On its right side a pipe camera's tilting module hangs on a pivot, and all its wires pass through that pivot. The pivot stands fast in a fork cheek, and the module turns ±90° round it. Distances run outward along the tilt axis from the camera's mid-plane.
- Module: bearing 6701, 12 × 18 × 4 mm, from 22.5 to 26.5 mm; a lip seal for a 12 mm shaft from there to 29.5 mm.
- Cheek: aluminium, from 30 mm outward; seat 11.48 mm in diameter, floor at 41 mm.
- Wire passage in the cheek: 7 mm, meeting the seat from one side, centred at 37 mm.
- Loom: threaded through with its plug on, 5 mm in diameter and 8 mm long. It twists as the module tilts.

Load: half of 0.65 kg. Water to 10 m outside the seal. 200 a year.

Wires decide the inside and the bearing the outside. A bore of 8 mm lets the 5 mm plug through; under the 12 mm bearing that leaves a wall of 2 mm, ample for 3 N.

The plug also has to turn a corner from the cheek's passage into the bore. A notch 7 mm wide, open at the end and on one side, starts at 33.5 mm, level with the passage's edge, and gives it room to swing.

A seal lip in dirty water wants a hard, bright track, so it is turned from stainless 420, hardened, and ground to 11.99 mm where bearing and seal run. Then it steps down to 11.5 mm, 0.02 over the cheek's seat, and is pressed in with retaining compound until it meets the floor. The compound seals the joint: water stands at the seat's mouth too, and could creep along a dry press fit to the notch and the wires. The bore's inner mouth is chamfered, and the part is tumbled before hardening, so that no edge cuts the wires as they twist.

The part in CadQuery (millimetres):

```python
"""Hollow trunnion. Pressed to the floor of the right cheek's seat, its notch toward the gallery, so that the loom's plug can turn into its bore."""

import cadquery as cq

ON_JOURNAL = 0.005
BODY_Y = 30
TILT_JOURNAL = 12 / 2 - ON_JOURNAL
GALLERY_Y = 37
WAY_D, HOLLOW_END = 7, 41  # the module loom is threaded through with its round plug on
SHELL_INNER_Y = 22.5
TRUNNION_D = 11.5


def turned(profile):
    """Revolves a half section, given as (radius, z), about z."""
    return cq.Workplane("XZ").polyline(profile).close().revolve(360, (0, 0), (0, 1))


TRUNNION_R = TRUNNION_D / 2


def trunnion_pin(track, end):
    return [(track, BODY_Y - 0.5), (TRUNNION_R, BODY_Y), (TRUNNION_R, end - 0.5), (TRUNNION_R - 0.35, end)]


notch = (
    cq.Workplane("XY", origin=(0, 0, GALLERY_Y - WAY_D / 2))
    .box(TRUNNION_D, WAY_D, HOLLOW_END - GALLERY_Y + WAY_D / 2, centered=(False, True, False))
)

trunnion = turned([
    (4.4, SHELL_INNER_Y - 0.6),
    (TILT_JOURNAL - 0.3, SHELL_INNER_Y - 0.6),
    (TILT_JOURNAL, SHELL_INNER_Y),
    *trunnion_pin(TILT_JOURNAL, HOLLOW_END),
    (4, HOLLOW_END),
    (4, SHELL_INNER_Y - 0.2),
]).cut(notch)

result = trunnion
```
